- Left half of a 92 g walking toy's body; 200,000 a year.
- Datum: output shaft at the seam; (forward, up), then mm out.
- Output shaft Ø2.0 turns at (0, 0), 31 rpm; leg crank starts 10.6 out.
- Fixed gear shaft Ø2.0 at (0, 10.8), ending 9.0 out.
- Motor Ø6.0 x 14 on the seam, 12° nose up, front 11.6 behind the fixed shaft; two 0.7 mm leads get tugged.
- Right half: Ø2.1 holes at (13, -3.9), (-22, -8.3); 2.2 mm screws enter 4.7 deep at (14.4, 11.8), (-12.8, -2.8).
- Roller Ø9.7 x 7.6, bore 4.4, at (-22, -8.3).
- Leg guide: Ø2.6 x 4.4 stem at (16, 2.3), seated 15.2 out.
- Rear leg turns freely at (-29.6, 0): Ø5.0 bores, 17.3 to 22.9 out, under a 2.2 x 6.5 washer screw.
- Tail eyes for Ø3.4 at (-19, 15), 3.1 to 4.6 out.
- Stowed plates: Ø3.4 sockets 8.1 up, 8.3 out, from 39.2 to 47.4 behind.
- For the kit's other builds: Ø3.0 pegs at (6, 16), ending 20.5 out, and on the seam 13 forward, ending 23.6 up; a latch eye at (-35.2, 22.8), 6.9 to 8.9 out.

Everything here hangs on shaft positions, so one moulding should hold them all. I mould it in ABS, parted at the seam, with 1.6 mm walls and about 1° of draft.

The output shaft runs in a drafted bore, 2.3 mm at the seam and 2.08 mm at the outer end, which guides it. The fixed shaft is gripped on three ribs, 0.05 mm tight, so its gears keep their 10.8 mm centres.

The motor lies in a ribbed cradle bored 0.06 mm under its diameter. Behind it a rib has a 0.6 mm slot, 2.4 mm deep, into which the 0.7 mm leads are pressed, so a tug stops there.

The rear leg's pin ends 23.1 mm out, 0.2 mm beyond the leg's outer face. The washer screw seats on the pin and can't clamp the leg. Screws cut their own thread in pilot holes of about 1.7 mm, 5.3 mm deep at the seam for 4.7 mm of screw. Two Ø2.0 pegs locate the right half, and one of them stands on the end of the roller's post.

The model, in CadQuery:

```python
"""Left case. Drawn with X forward, Y up and Z out from the output shaft at the seam, then mirrored: in the result X runs back."""

import math
import cadquery as cq

WALL = 1.6
RIB = 1.2
DRAFT = 1.0
FINE_DRAFT = 0.6
LEAD = 0.3  # chamfer on pins and sockets
PLAY = 0.2  # running fits
PRESS = 0.05  # on the diameter, at the ribs of a closed socket
SOCKET_GAP, SOCKET_SIDES, RIB_START = 0.05, 12, 0.8  # round the pin between the ribs; they reach their height this far in
CRUSH_LAND, WEAR_LAND = 0.1, 0.5  # a rib's crest: for a fit that is pressed once, and for one that turns or is refitted
DOWEL_D, DOWEL_L = 2.0, 2.6
MODULE = 0.4
PINION_TEETH = 10
WHEEL_TEETH = 44
SHAFT_D = 2.0
JOURNAL_BORE = 2.08
PLAIN_SHAFT_L = 18
PLAIN_SHAFT_AT = (0, MODULE * (PINION_TEETH + WHEEL_TEETH) / 2)
CROWN_OUT, FIRST_GEAR_OUT = -3.5, 0.1
HUB_D, CROWN_HUB_L = 4.0, 1.0
MOTOR_D = 6.0
MOTOR_L = 14.0
MOTOR_SLOPE, MOTOR_SETBACK = 12, 11.6  # of its front face, from the plain shaft
CRADLE_BAY, CRADLE_GRIP = 3.2, 0.06
RELIEF_AT, RELIEF_HEADING, RELIEF_SLOT, RELIEF_DEPTH = (-32.4, 7.6), 285, 0.6, 2.4
TERMINAL_BLOCK = (4.0, 2.0, 1.2)
GEARCASE = [(23.2, 7, 1.5), (19.6, 1.6, 1), (19.6, -2.7, 3), (9.5, -9.9, 5), (2.7, -11.9, 6), (-5.6, -11.9, 4), (-11, -4.5, 4), (-11, 18.4, 3), (9, 19.4, 3), (18.4, 13.6, 3)]
WAIST = [(-5, -6.4), (-22, -8.4), (-26, 17.5), (-5, 17.5)]
CHEST = [(-14.6, 5, 8), (-14.6, -7.5, 5), (-18.9, -12.4, 4), (-25.4, -12.6, 6), (-30.2, -10.8, 4), (-33.4, 0, 6), (-35.5, 5, 6), (-37.3, 17.1, 3.5), (-32.6, 20.7, 4), (-25.4, 21.8, 3.5), (-17.5, 11, 6)]
NECK = [(-27, -11.2), (-35.8, -9.2, 3), (-38, -0.9, 3), (-34, 4.6), (-27, 4.6)]
GEARCASE_H, WAIST_H, CHEST_H, NECK_H, CASE_CHAMFER = 10.3, 6.6, 15.1, 6.0, 1.6
CARAPACE = {  # height over the seam: outline
    0: [(25.2, 6.8, 1.5), (25.2, 11.6, 2.5), (17, 18.4, 20), (9.4, 22.6, 14), (-7.7, 22.6, 4), (-14.6, 17.2, 2), (-13.5, 13.3, 2), (4.5, 13.3, 8), (12.6, 6.5, 3)],
    6: [(24.2, 6.6, 1.5), (24.2, 11.1, 2.5), (16.3, 17.8, 20), (9.2, 22, 14), (-7.6, 22, 4), (-14.2, 17, 2), (-13.2, 13.3, 2), (4.5, 13.3, 8), (12.6, 6.5, 3)],
    11: [(21.6, 6.9, 1.5), (21.6, 11, 2.5), (15, 16.8, 20), (8.7, 20.9, 14), (-7.2, 20.9, 4), (-13, 16.8, 2), (-12.2, 13.3, 2), (4.5, 13.3, 8), (12.6, 6.5, 3)],
    15: [(17.8, 7.2, 1.5), (17.8, 11.4, 2.5), (13, 15.6, 20), (7.6, 18.8, 14), (-6, 18.8, 4), (-10, 16.4, 2), (-9.6, 13.3, 2), (4.5, 13.3, 8), (12.6, 6.5, 3)],
}
TAIL_GAP = [(-14.6, 11), (-14.6, 24), (-40, 24), (-40, 11)]
KNUCKLE_GAP, KNUCKLE_GAP_H = [(-27, 13), (-27, 25), (-41, 25), (-41, 13)], 6.9
LATCH_LOOP = [(-31.9, 19), (-32.3, 27.5, 1), (-38.9, 25, 1), (-37, 16.5)]
LATCH_EYE, LATCH_T = [(-33.7, 21.6), (-33.9, 25.2), (-37, 24), (-36.3, 20.2)], 2.0
GUIDE_POST_AT = (16, 2.3)
GUIDE_POST_D = 6.2
RING_SEAT_D, RING_SEAT_L, RING_RIBS = 2.6, 4.4, 6
SHOULDER_AT, SHOULDER_POST_D, SHOULDER_PIN_D = (-29.6, 0), 6.4, 4.8
SIDE_PEG_AT, SIDE_PEG_D, SIDE_PEG_OUT = (6, 16), 3.0, 20.5
DECK_PEG_AT, DECK_PEG_D, DECK_PEG_TOP = 13, 3.0, 23.6
REAR_PIN_UP, REAR_PIN_OUT, REAR_PIN_D, REAR_PIN_L, REAR_SEAT = 8.1, 8.3, 3.4, 8.2, -39.2
CASE_SCREWS = [(14.4, 11.8), (-12.8, -2.8)]
SCREW_L = 6.5
PILOT_D = 1.7
SCREW_SEAT, BOSS_D = 1.8, 4.6
ROLLER_AT, ROLLER_D, ROLLER_W, ROLLER_POST_D = (-22, -8.3), 9.7, 7.6, 4.0
CASE_DOWEL_AT = (13, -3.9)
LINK_OUT = 15.4
ROCKER_OUT = 18.1
ROCKER_T = 2.2
ROCKER_HUB_T = 3.0
SHOULDER_OUT, SHOULDER_T = 20.5, 2.4
TAIL_AT, TAIL_BAR_D = (-19, 15), 3.4
TAIL_HALF = 4.6
TAIL_CLEAR = TAIL_HALF + PLAY


def slope(degrees):
    return math.tan(math.radians(degrees))


def polar(r, degrees, about=(0, 0)):
    return (about[0] + r * math.cos(math.radians(degrees)), about[1] + r * math.sin(math.radians(degrees)))


def bearing(a, b):
    return math.degrees(math.atan2(b[1] - a[1], b[0] - a[0]))


def rect(x0, x1, y0, y1):
    return [(x0, y0), (x1, y0), (x1, y1), (x0, y1)]


def strip(a, b, width, r=0):
    """The outline of a band from a to b."""
    turn = bearing(a, b)
    return [(*polar(width / 2, turn + off, end), r) for end, off in ((a, -90), (b, -90), (b, 90), (a, 90))]


def slot(a, b, width):
    turn = bearing(a, b)
    return strip(polar(-width / 2, turn, a), polar(width / 2, turn, b), width, width / 2)


def tidy(body):
    """The body with its split faces merged, or as it is where they can't be."""
    try:
        return body.clean()
    except Exception:
        return body


def join(body, *tools):
    for tool in tools:
        body = tidy(body.union(tool, clean=False))
    return body


def carve(body, *tools):
    for tool in tools:
        body = tidy(body.cut(tool, clean=False))
    return body


def outline(corners, z=0.0, inset=0.0):
    """The wire of an outline with rounded corners, set in by inset, at height z."""
    points = [cq.Vector(c[0], c[1], z) for c in corners]
    count = len(points)
    hand = math.copysign(1, sum(points[k - 1].cross(points[k]).z for k in range(count)))
    ways = [(points[(k + 1) % count] - points[k]).normalized() for k in range(count)]
    inward = [cq.Vector(-w.y, w.x, 0) * hand for w in ways]
    turns = [math.atan2(ways[k - 1].cross(ways[k]).z, ways[k - 1].dot(ways[k])) * hand for k in range(count)]
    points = [p + (inward[k - 1] + inward[k]) * (inset / (1 + math.cos(turns[k]))) for k, p in enumerate(points)]
    radii = [max(c[2] - math.copysign(1, t) * inset, 0.15) if len(c) > 2 and c[2] else 0 for c, t in zip(corners, turns)]
    reach = [r * math.tan(abs(t) / 2) for r, t in zip(radii, turns)]
    for k in range(count):
        room, wanted = (points[k] - points[k - 1]).Length, reach[k - 1] + reach[k]
        if wanted > room + 1e-6:
            reach[k - 1], reach[k] = (0.9 * room * v / wanted for v in (reach[k - 1], reach[k]))
    edges = []
    for k, p in enumerate(points):
        start, end = p - ways[k - 1] * reach[k], p + ways[k] * reach[k]
        if reach[k]:
            edges.append(cq.Edge.makeTangentArc(start, ways[k - 1], end))
        onward = points[(k + 1) % count] - ways[k] * reach[(k + 1) % count]
        if (onward - end).Length > 1e-5:
            edges.append(cq.Edge.makeLine(end, onward))
    return cq.Wire.assembleEdges(edges)


def tiers(corners, levels):
    """One outline taken through levels (z, inset): drafted walls and chamfers."""
    return cq.Workplane(obj=cq.Solid.makeLoft([outline(corners, z, inset) for z, inset in levels], True))


def pad(corners, z0, z1, draft=DRAFT):
    """An extrusion that narrows from z0 to z1."""
    return tiers(corners, [(z0, 0), (z1, abs(z1 - z0) * slope(draft))])


def lobe(corners, height, edge, wall=0.0):
    """A drafted block on the seam with a chamfered top; with wall, the room inside it."""
    knee, lean = height - edge - 0.4 * wall, slope(DRAFT)
    foot = -1 if wall else 0
    return tiers(corners, [(foot, wall + foot * lean), (knee, wall + knee * lean), (height - wall, edge + 0.4 * wall + height * lean)])


def turned(at, profile, plane=cq.Plane.XY()):
    """A revolve of the outline (r, z) about the plane's normal through at."""
    centre = plane.toWorldCoords((at[0], at[1], 0))
    section = cq.Plane(origin=centre, xDir=plane.xDir, normal=plane.yDir * -1)
    return cq.Workplane(section).polyline(profile).close().revolve(360, (0, 0, 0), (0, 1, 0))


def peg(at, d, z0, z1, draft=0.0, lead=0.0, plane=cq.Plane.XY()):
    """A round post rooted at z0, d across at its end z1."""
    root = d / 2 + abs(z1 - z0) * slope(draft)
    end = [(d / 2, z1 - math.copysign(lead, z1 - z0)), (d / 2 - lead, z1)] if lead else [(d / 2, z1)]
    return turned(at, [(0, z0), (root, z0), *end, (0, z1)], plane)


def ribbed_socket(at, d, z0, z1, lead=LEAD, land=CRUSH_LAND, start=RIB_START, ribs=3):
    """A socket that clears a pin of diameter d and grips it on thin ribs, which rise from its mouth."""
    crest, inward = (d - PRESS) / 2, math.copysign(1, z1 - z0)
    corner = (d / 2 + SOCKET_GAP + abs(z1 - z0) * slope(FINE_DRAFT)) / math.cos(math.pi / SOCKET_SIDES)
    hole = pad([polar(corner, (k + 0.5) * 360 / SOCKET_SIDES, at) for k in range(SOCKET_SIDES)], z0, z1, FINE_DRAFT)
    profile = [(0, -land / 2), (0.2, -land / 2 - 0.15), (0.2, land / 2 + 0.15), (0, land / 2)]
    rib = pad([(at[0] + crest + x, at[1] + y) for x, y in profile], z0, z1, 0)
    hole = carve(hole, *(rib.rotate((*at, 0), (*at, 1), 360 * k / ribs) for k in range(ribs)))
    mouth = [(0, z0), (d / 2 + lead, z0), (d / 2 + 0.02, z0 + inward * lead), (crest - 0.01, z0 + inward * start), (0, z0 + inward * start)]
    return join(hole, turned(at, mouth))


def along_motor(back, aside=0.0):
    """A point of the case, back from the plain shaft along the motor's axis and aside of it."""
    return polar(aside, MOTOR_SLOPE + 90, polar(-back, MOTOR_SLOPE, PLAIN_SHAFT_AT))


def case_skin(wall=0.0):
    """Carapace, gear case, waist, chest and neck of one half; with wall, the room in them."""
    top = max(CARAPACE)
    levels = {z: z - wall * z / top if z or not wall else -1 for z in CARAPACE}
    sections = [outline(corners, levels[z], wall + levels[z] * slope(DRAFT)) for z, corners in CARAPACE.items()]
    return join(
        cq.Workplane(obj=cq.Solid.makeLoft(sections)),
        lobe(GEARCASE, GEARCASE_H, CASE_CHAMFER, wall),
        lobe(CHEST, CHEST_H, CASE_CHAMFER, wall),
        lobe(WAIST, WAIST_H, CASE_CHAMFER, wall),
        lobe(NECK, NECK_H, CASE_CHAMFER, wall),
    )


INSIDE = case_skin(WALL)
BOSS_ENDS = (0.1 - FIRST_GEAR_OUT, CROWN_HUB_L - CROWN_OUT + 0.1)


def case_room():
    """The inside of the case half, round its bosses, ribs and motor cradle."""
    roof, pocket, roller_side = CHEST_H, ROLLER_D / 2 + 0.5, ROLLER_W / 2 + PLAY
    room = join(INSIDE, pad(TAIL_GAP, -1, TAIL_CLEAR), pad(KNUCKLE_GAP, -1, KNUCKLE_GAP_H))
    # roller pocket
    room = carve(room, peg(ROLLER_AT, 2 * (pocket + RIB), roof, 0, DRAFT))
    room = join(
        room,
        peg(ROLLER_AT, 2 * pocket, -1, roller_side, DRAFT),
        within_case(slot(ROLLER_AT, polar(1, -90, ROLLER_AT), 2 * pocket - 0.2)),
    )
    room = carve(
        room,
        peg(ROLLER_AT, ROLLER_POST_D, roof, 0, FINE_DRAFT),
        pad(strip(ROLLER_AT, polar(pocket, -90, ROLLER_AT), ROLLER_POST_D - 1), roller_side, roof, -FINE_DRAFT),
        peg(TAIL_AT, TAIL_BAR_D, roof, TAIL_CLEAR - DOWEL_L, lead=LEAD),
    )
    # motor cradle: a ribbed box with two saddles
    front, rear, flank = MOTOR_SETBACK - PLAY / 2, MOTOR_SETBACK + MOTOR_L + PLAY / 2, MOTOR_D / 2 + 0.1
    room = carve(room, tiers(strip(along_motor(front - RIB), along_motor(rear + RIB), 2 * (flank + RIB)), [(0, 0.15), (roof, 0)]))
    bays = [front, front + CRADLE_BAY, front + CRADLE_BAY + RIB, rear - CRADLE_BAY - RIB, rear - CRADLE_BAY, rear]
    for start, end in zip(bays[::2], bays[1::2]):
        room = join(room, within_case(strip(along_motor(start), along_motor(end), 2 * flank + 0.1)))
    axis = cq.Plane(origin=(*PLAIN_SHAFT_AT, 0), xDir=(0, 0, 1), normal=(*polar(-1, MOTOR_SLOPE), 0))
    room = join(
        room,
        peg((0, 0), MOTOR_D - CRADLE_GRIP, front, rear, plane=axis),
        peg((0, 0), 2.4, front - RIB - 0.2, front + 1, plane=axis),
        pad(strip(along_motor(rear - 1), along_motor(rear + RIB + 0.2), TERMINAL_BLOCK[1] + PLAY), -1, (TERMINAL_BLOCK[0] + PLAY) / 2, 0),
    )
    # strain relief: both leads are pressed into a slot of the left half's rib, and the right half's rib shuts it
    room = carve(room, pad(strip(*(polar(r, RELIEF_HEADING + 90, RELIEF_AT) for r in (-3.4, 1.8)), RIB), 0, roof, -FINE_DRAFT))
    room = join(room, tiers(strip(*(polar(r, RELIEF_HEADING, RELIEF_AT) for r in (-RIB, RIB)), RELIEF_SLOT), [(0, -0.25), (0.5, 0), (RELIEF_DEPTH, 0)]))
    room = carve(room, peg(CASE_DOWEL_AT, DOWEL_D + 2 * RIB, GEARCASE_H, 0, DRAFT))
    # shaft and screw bosses
    for at, end in zip(((0, 0), PLAIN_SHAFT_AT), BOSS_ENDS):
        room = carve(room, peg(at, HUB_D + 0.1, GEARCASE_H, end, FINE_DRAFT, 0.2))
    for at in CASE_SCREWS:
        room = carve(room, peg(at, BOSS_D, roof, 0, FINE_DRAFT))
    return room


def within_case(corners):
    """A pocket from the seam up to the inside of the skin."""
    return tidy(pad(corners, -1, CHEST_H, 0.7).intersect(INSIDE, clean=False))


def pilot_hole(at, mouth, floor):
    """The drafted hole in which a screw cuts its thread."""
    inward = math.copysign(LEAD, floor - mouth)
    return turned(at, [(0, mouth), (PILOT_D / 2 + LEAD, mouth), (PILOT_D / 2 + 0.04, mouth + inward), (PILOT_D / 2 + 0.04 - abs(floor - mouth) * slope(FINE_DRAFT), floor), (0, floor)])


def case_half():
    half = join(
        case_skin(),
        peg(GUIDE_POST_AT, GUIDE_POST_D, GEARCASE_H - 3, LINK_OUT - PLAY, DRAFT),
        peg(SHOULDER_AT, SHOULDER_POST_D, CHEST_H - 2.4, ROCKER_OUT + ROCKER_T - ROCKER_HUB_T - PLAY, DRAFT),
        peg(SIDE_PEG_AT, SIDE_PEG_D, max(CARAPACE) - 1, SIDE_PEG_OUT, FINE_DRAFT, LEAD),
        pad(rect(REAR_SEAT, REAR_SEAT + 4, REAR_PIN_UP - REAR_PIN_D / 2 - 0.4, REAR_PIN_UP + REAR_PIN_D / 2 + 0.4), REAR_PIN_OUT - 2.6, REAR_PIN_OUT + 2.6),
        peg((REAR_PIN_UP, REAR_PIN_OUT), REAR_PIN_D, REAR_SEAT + 1, REAR_SEAT - REAR_PIN_L, lead=LEAD, plane=cq.Plane.named("YZ")),
        peg((DECK_PEG_AT, 0), DECK_PEG_D, -DECK_PEG_TOP + 4.6, -DECK_PEG_TOP, lead=LEAD, plane=cq.Plane.named("XZ")),
    )
    above_seam = cq.Workplane("XY").box(200, 200, 100, centered=(True, True, False))
    half = tidy(half.intersect(above_seam, clean=False))
    half = carve(half, case_room())
    half = join(half, pad(LATCH_LOOP, KNUCKLE_GAP_H, KNUCKLE_GAP_H + LATCH_T))
    half = carve(
        half,
        pad(LATCH_EYE, KNUCKLE_GAP_H + LATCH_T, KNUCKLE_GAP_H),
        ribbed_socket(GUIDE_POST_AT, RING_SEAT_D, LINK_OUT - PLAY, LINK_OUT - PLAY - RING_SEAT_L - LEAD, 0.2, start=0.5, ribs=RING_RIBS),
    )
    # the shoulder's pin stands proud, so that its screw can't clamp it
    half = join(half, peg(SHOULDER_AT, SHOULDER_PIN_D - PLAY / 2, CHEST_H + 1, SHOULDER_OUT + SHOULDER_T + PLAY, FINE_DRAFT, LEAD))
    half = carve(
        half,
        pilot_hole(SHOULDER_AT, SHOULDER_OUT + SHOULDER_T + PLAY, CHEST_H),
        peg((0, 0), JOURNAL_BORE, -1, GEARCASE_H, FINE_DRAFT),
    )
    # the plain shaft is held without play, so that its gears keep their centres
    half = carve(half, ribbed_socket(PLAIN_SHAFT_AT, SHAFT_D, BOSS_ENDS[1], PLAIN_SHAFT_L / 2 + 0.1, 0.2, WEAR_LAND))
    for at in CASE_SCREWS:
        half = carve(half, pilot_hole(at, 0, SCREW_L - SCREW_SEAT + 0.6))
    for at in (ROLLER_AT, CASE_DOWEL_AT):
        half = join(half, peg(at, DOWEL_D, 0.5, -DOWEL_L, lead=LEAD))
    return half


result = case_half().mirror("YZ")
```
